This body grips a prosthetic arm onto a round implant post. Z runs up the post's axis from the body's seat on the adapter below.

- Adapter: a recess 37.2 mm across and 5 deep, with four M3 screws on a 32 mm circle at 45°, 135°, 225° and 315°, and two 3 mm dowels on a 31 mm circle at 90° and 270°. Screws and dowels end at Z = 4.5.
- A slit steel sleeve, 27.96 mm outside, is bonded in from Z = 5.5 upward. A ring rests on the body's top at Z = 30.
- An M5 cross bolt runs parallel to Y at X = 27.5, Z = 15. A cam lever pulls it through a 17 mm washer seated at Y = 9. The shut lever rests on the body at Y = 18.5. An M3 set screw must lock the bolt's setting.
- A 4 mm hexagon key must pass along the axis, through to the adapter.

Bolt pull is 1 kN, twist 13 N m, bending 18 N m. It meets sweat daily. We need 60 a year.

The body has to be stiff where it is screwed down and springy where it grips. I mill it from 7075-T6, which takes the flexing, and anodise it against sweat.

The barrel is 37 mm across, which leaves a 4.5 mm wall round the 28 mm bore. A 2 mm slit toward +X makes two jaws. The 5.5 mm floor would hold their lower edges apart, so a second slit, 1 mm high, runs in just above the floor from X = 4 and frees them.

The ears are 8 mm thick each and blend into the barrel with 4.5 mm radii. The bolt's head sinks 3.5 mm into one ear, so 4.5 mm stays under it. The M3 set screw enters the boss from its end and bears on the bolt's shank.

The dowels carry the twist: 13 N m over 31 mm is 420 N on each, so the screws only clamp and take the bending: 18 N m, tipping the body about the rim of its seat, pulls at most 330 N on one, which an M3 holds easily.

CAD program (CadQuery, mm):

```python
"""Clamp housing. The seat on the adapter lies at Z = 44 here, so every Z is 44 more than in the brief."""

import math
import cadquery as cq

PITCH = 0.5  # M3, ISO 261 coarse
DRILL_POINT = 118
LOOSE = 0.02


def polar(r, angle, centre=(0, 0)):
    return centre[0] + r * math.cos(math.radians(angle)), centre[1] + r * math.sin(math.radians(angle))


def bolt_circle(d, count, first=0):
    return [polar(d / 2, first + 360 * k / count) for k in range(count)]


ANCHOR_Z, ANCHOR_CIRCLE, ANCHOR_DOWEL_CIRCLE = (40.5, 44), 32, 31
CLAMP_SCREWS, CLAMP_DOWELS = bolt_circle(ANCHOR_CIRCLE, 4, 45), bolt_circle(ANCHOR_DOWEL_CIRCLE, 2, 90)  # the dowels carry the torque of the upper arm
KEY_HOLE_D = 6  # for the 4 mm hexagon key
CLAMP_R = 18.5
CLAMP_FLOOR = 49.5
CLAMP_TOP = 74
SLEEVE_D = 28
BOLT_AT, EAR_HALF, EAR_BLEND, BOSS_R, SLIT, RELIEF_SLIT = (27.5, 59), 9, 4.5, 8.5, 2, 1
SLIT_END = 12
RELIEF_END = 4
RING_TOP = 80


def slab(x0, x1, y0, y1, z0, z1):
    return cq.Workplane(origin=(x0, y0, z0)).box(x1 - x0, y1 - y0, z1 - z0, centered=False)


def blind_hole(wall, drill_d):
    """Cutter for a blind hole up from Z = 0, with the (radius, depth) corners of its wall and a drill point."""
    point = wall[-1][1] + drill_d / 2 / math.tan(math.radians(DRILL_POINT / 2))
    return cq.Workplane("XZ").polyline([(0, 0), *wall, (0, point)]).close().revolve(360, (0, 0, 0), (0, 1, 0))


def clamp_blank():
    x, z = BOLT_AT
    plan = (
        cq.Workplane()
        .circle(CLAMP_R)
        .extrude(CLAMP_TOP)
        .union(slab(0, 2 * x, -EAR_HALF, EAR_HALF, 0, CLAMP_TOP))
        .edges("|Z")
        .edges("<X")
        .fillet(EAR_BLEND)
    )
    ear = (
        cq.Workplane("XZ")
        .moveTo(0, z - BOSS_R)
        .lineTo(x, z - BOSS_R)
        .threePointArc((x + BOSS_R, z), (x, z + BOSS_R))
        .lineTo(0, z + BOSS_R)
        .close()
        .extrude(CLAMP_R - 2, both=True)
        .intersect(plan)
    )
    ring = cq.Workplane(origin=(0, 0, ANCHOR_Z[1])).circle(CLAMP_R).extrude(CLAMP_TOP - ANCHOR_Z[1])
    sleeve = cq.Workplane(origin=(0, 0, CLAMP_FLOOR)).circle(SLEEVE_D / 2).extrude(30)
    return ear.union(ring).cut(sleeve)


clamp = (
    clamp_blank()
    .cut(slab(SLIT_END, 40, -SLIT / 2, SLIT / 2, 0, RING_TOP))
    .cut(slab(RELIEF_END, 40, -20, 20, CLAMP_FLOOR, CLAMP_FLOOR + RELIEF_SLIT))  # frees the jaws from the floor
)

# Anchor screws, dowels and key hole, from the seat
tap_d = 3 - PITCH
screw_hole = blind_hole([(3 / 2, 0), (3 / 2, 6.5), (tap_d / 2, 6.5), (tap_d / 2, 6.5 + 2 * PITCH)], tap_d)
dowel_d = 3 + LOOSE
dowel_hole = blind_hole([(dowel_d / 2, 0), (dowel_d / 2, 5.2)], 2.8)
for x, y in CLAMP_SCREWS:
    clamp = clamp.cut(screw_hole.translate((x, y, ANCHOR_Z[1])))
for x, y in CLAMP_DOWELS:
    clamp = clamp.cut(dowel_hole.translate((x, y, ANCHOR_Z[1])))
clamp = clamp.cut(
    cq.Workplane(origin=(0, 0, ANCHOR_Z[1])).circle(KEY_HOLE_D / 2).extrude(CLAMP_FLOOR - ANCHOR_Z[1])
)

# Lock hole: keeps the setting of the cross bolt
clamp = clamp.cut(
    cq.Workplane("YZ", origin=(BOLT_AT[0] + BOSS_R, -3.2, BOLT_AT[1])).circle(3 / 2).extrude(-6.5)
)

# Cross bolt and its head
bolt_plane = cq.Workplane("XZ", origin=(BOLT_AT[0], -EAR_HALF, BOLT_AT[1]))
clamp = clamp.cut(bolt_plane.circle(5.3 / 2).extrude(-2 * EAR_HALF, combine=False))
clamp = clamp.cut(bolt_plane.circle(9 / 2).extrude(-3.5, combine=False))

result = clamp
```
